This is one shell of a two-part throttle grip on a brush cutter's handlebar. The shells meet on a plane through the bar's axis. Sizes in mm: x along the bar from the grip's foot, y forward.

- Bar: 19 across, ends at x 84. An M5 bolt from the other shell crosses it at x 7.5.
- The other shell also brings two 3.5 tapping screws, at (132, -25.5) and (134, 37).
- Trigger: 6 thick, with a finger pad 11 wide; 4 mm pin, 28 long, at (120, 22); turns 22°. Palm lever: 6 thick, with a pad 11 wide; 4 mm pin, 18 long, at (24, -15); pressed from the rear between x 36 and 102.
- Throttle cable: enters at the foot, y -17, in a loom 6.5 across that also holds the stop switch's two wires; its 4 mm sheath ends at (88, -8.5), 8 from the parting plane; 1.2 wire.
- Stop switch in the end face at y 17, cut-out 13.5 x 8.5, half in each shell.
- Finger pull up to 100 N, about 22 from the trigger's pin.
- Gloved hands, rain, frost. 40,000 a year.

Everything inside must be located at once when the shells close, so the supports are moulded into the shell: PA6-GF30, walls of 2.5 mm, all drawn square to the parting plane.

Bosses hold each lever's pin and stop 3.3 mm from the plane, which leaves a 6 mm lever 0.3 mm of play per side. A slotted fork catches the cable's sheath and lets the wire through.

At full pull the trigger lands on a post 12 mm from its pin. There 100 N becomes 100 × 22 / 12 = 180 N, shared by the two shells, so the post is lengthened to about 10 mm instead of round.

This shell takes the threads: 2.8 mm holes for the tapping screws, and a hexagon pocket that keeps the M5 nut from turning. A rib bears on the bar near its end, so the grip does not rock about the bolt.

Outside, the shell narrows to about 15 mm from the plane where the hand closes, and swells at both ends to keep it there.

The part in CadQuery (millimetres):

```python
"""Throttle grip left."""

import math
import cadquery as cq

WALL = 2.5
BAR_D = 19
BAR_IN_GRIP, GRIP_BOLT, GRIP_SEAT = 84, 7.5, 12.5
THROTTLE_GRIP = ((0, -27, 18, 17, 3.5), (10, -27, 18, 17, 3.5), (22, -23, 15, 15, 3), (56, -21.5, 16, 15.5, 3), (88, -21.5, 17, 16, 3),
                 (102, -25, 23, 17, 3.5), (118, -31, 39, 18, 4), (132, -33, 45, 18, 4.5), (146, -33, 45, 18, 4.5))
GRIP_SCREWS = [(132, -25.5), (134, 37)]
TRIGGER_PIVOT = (120, 22)
TRIGGER_SWING = 22
LOCK_PIVOT = (24, -15)
LEVER_T = 6
SWITCH_Y, LOOM_EXIT, SHEATH_STOP, LEVER_PINS = 17, -17, (88, -8.5, 8), (28, 18)


def oblong(w, h, at=(0, 0)):
    return cq.Workplane("XY").moveTo(*at).rect(w, h)


def slab(outline, z0, z1, draft=1):
    """The outline at z0, extruded to z1; it narrows by the draft on its way."""
    solid = outline.extrude(abs(z1 - z0), taper=draft)
    if z1 < z0:
        solid = solid.mirror("XY")
    return solid.translate((0, 0, z0))


def posts(places, d, z0, z1, draft=1):
    """Round bosses or holes, d across at z1 and wider by the draft at z0."""
    wide = d / 2 + abs(z1 - z0) * math.tan(math.radians(draft))
    return slab(cq.Workplane("XY").pushPoints(places).circle(wide), z0, z1, draft)


def grip_section(x, y0, y1, high, n):
    """Half a full-cornered oval across the grip, leaning in from the parting by the draft."""
    y, half, lean = (y0 + y1) / 2, (y1 - y0) / 2, 0.04 * high
    turns = [k * math.pi / 400 for k in range(401)]
    rise = [math.sin(t) ** (2 / n) if 0 < k < 400 else 0 for k, t in enumerate(turns)]
    fine = [cq.Vector(x, y + (half - lean * r) * math.copysign(abs(math.cos(t)) ** (2 / n), math.cos(t)), high * r) for t, r in zip(turns, rise)]
    run = [0]
    for a, b in zip(fine, fine[1:]):
        run.append(run[-1] + (b - a).Length)
    points = [fine[0]]
    for k in range(1, 12):
        s = run[-1] * k / 12
        i = sum(r <= s for r in run) - 1
        points.append(fine[i] + (fine[i + 1] - fine[i]) * ((s - run[i]) / (run[i + 1] - run[i])))
    points.append(fine[-1])
    ways = [cq.Vector(0, -lean, way * high).normalized() * (run[-1] / 12) for way in (1, -1)]
    arch = cq.Edge.makeSpline(points, tangents=ways, parameters=list(range(13)), scale=False)
    return cq.Wire.assembleEdges([arch, cq.Edge.makeLine(fine[-1], fine[0])])


def grip_body(rows, inset=0):
    """The half of a grip above the parting, or the room inside a wall of that inset."""
    length, sections = rows[-1][0], []
    for k in range(21):
        x = -2 + (length + 4) * k / 20
        near = [[a + (b - a) * (u - p[0]) / (q[0] - p[0]) for a, b in zip(p, q)]
                for u in [min(max(x + d, 0), length - 0.01) for d in (-5, 0, 5)]
                for p, q in zip(rows, rows[1:]) if p[0] <= u < q[0]]
        _, y0, y1, high, n = (sum(v) / 3 for v in zip(*near))
        rear, front = (inset * math.hypot(1, (near[2][i] - near[0][i]) / 10) for i in (1, 2))
        section = grip_section(x, y0 + rear, y1 - front, high - 0.8 * inset, n)
        sections.append(section.moved(cq.Location((0, 0, -inset / 5))))
    ends = slab(oblong(length - 2 * inset, 200, at=(length / 2, 0)), -1, 30, 1.5)
    return cq.Workplane(obj=cq.Solid.makeLoft(sections)).intersect(ends)


def along_bar(y, d, x0, x1):
    return cq.Workplane("YZ", origin=(x0, y, 0)).circle(d / 2).extrude(x1 - x0)


swing = math.radians(TRIGGER_SWING)
TRIGGER_STOPS = [(108, 0), (TRIGGER_PIVOT[0] - 2 * math.cos(swing) + 12 * math.sin(swing),
                            TRIGGER_PIVOT[1] - 2 * math.sin(swing) - 12 * math.cos(swing))]

inner = (
    posts(GRIP_SCREWS, 10, 20, 0)
    .union(posts([(GRIP_BOLT, 0)], 14, 20, 6))
    .union(slab(oblong(2.2, 24, at=(BAR_IN_GRIP - 8, 7)), 20, 0, 0.8))  # bears on the bar
    .union(posts([TRIGGER_PIVOT, LOCK_PIVOT], 8, 20, LEVER_T / 2 + 0.3))
    .union(posts(TRIGGER_STOPS[:1], 4, 20, 0, 0.6))
)
x, y = TRIGGER_STOPS[1]
finger_stop = (
    cq.Workplane("XY")
    .moveTo(x, y - 2.2)
    .lineTo(x + 6, y - 2.2)
    .threePointArc((x + 8.2, y), (x + 6, y + 2.2))
    .lineTo(x, y + 2.2)
    .threePointArc((x - 2.2, y), (x, y - 2.2))
    .close()
)
inner = inner.union(slab(finger_stop, 20, 0, 0.6))  # takes the finger's full pull
x, y, z = SHEATH_STOP  # the throttle cable's sheath ends on this fork
fork = slab(oblong(2.8, 10, at=(x + 1.3, y)), 20, LEVER_T / 2 + 0.3, 0.6).cut(slab(oblong(6, 1.9, at=(x, y)), 0, z + 1, 0.6))
inner = inner.union(fork).intersect(grip_body(THROTTLE_GRIP, WALL / 2))

shell = grip_body(THROTTLE_GRIP).cut(grip_body(THROTTLE_GRIP, WALL)).union(inner)

# What opens the rim: the bar, the loom, the levers and the switch.
top = THROTTLE_GRIP[-1][0]
trigger_window = cq.Workplane("XY").polyline([(82, 8), (113, 25), (120, 46), (82, 46)]).close()
shell = (
    shell
    .cut(along_bar(0, BAR_D, -5, BAR_IN_GRIP + 0.5))
    .cut(along_bar(LOOM_EXIT, 6, -5, 6))
    .cut(slab(oblong(66, 12, at=(69, -22)), -1, 6.2, 2))
    .cut(slab(trigger_window, -1, 6.2, 2))
    .cut(slab(oblong(8, 13.7, at=(top, SWITCH_Y)), -1, 4.25))
    .cut(slab(oblong(2, 18, at=(top - 2.8, SWITCH_Y)), -1, 4.25))
)

# What is sunk from outside: the seat for the nut.
hexagon = cq.Workplane("XY").moveTo(GRIP_BOLT, 0).polygon(6, 8.5 / math.cos(math.pi / 6))
shell = (
    shell
    .cut(slab(hexagon, 20, GRIP_SEAT))
    .cut(posts([(GRIP_BOLT, 0)], 5.4, 0, GRIP_SEAT))
    .cut(posts(GRIP_SCREWS, 2.8, 0, 12, 0.5))
    .cut(posts([TRIGGER_PIVOT], 4.2, 0, LEVER_PINS[0] / 2 + 0.3, 0.55))
    .cut(posts([LOCK_PIVOT], 4.2, 0, LEVER_PINS[1] / 2 + 0.3, 0.55))
)

result = shell
```
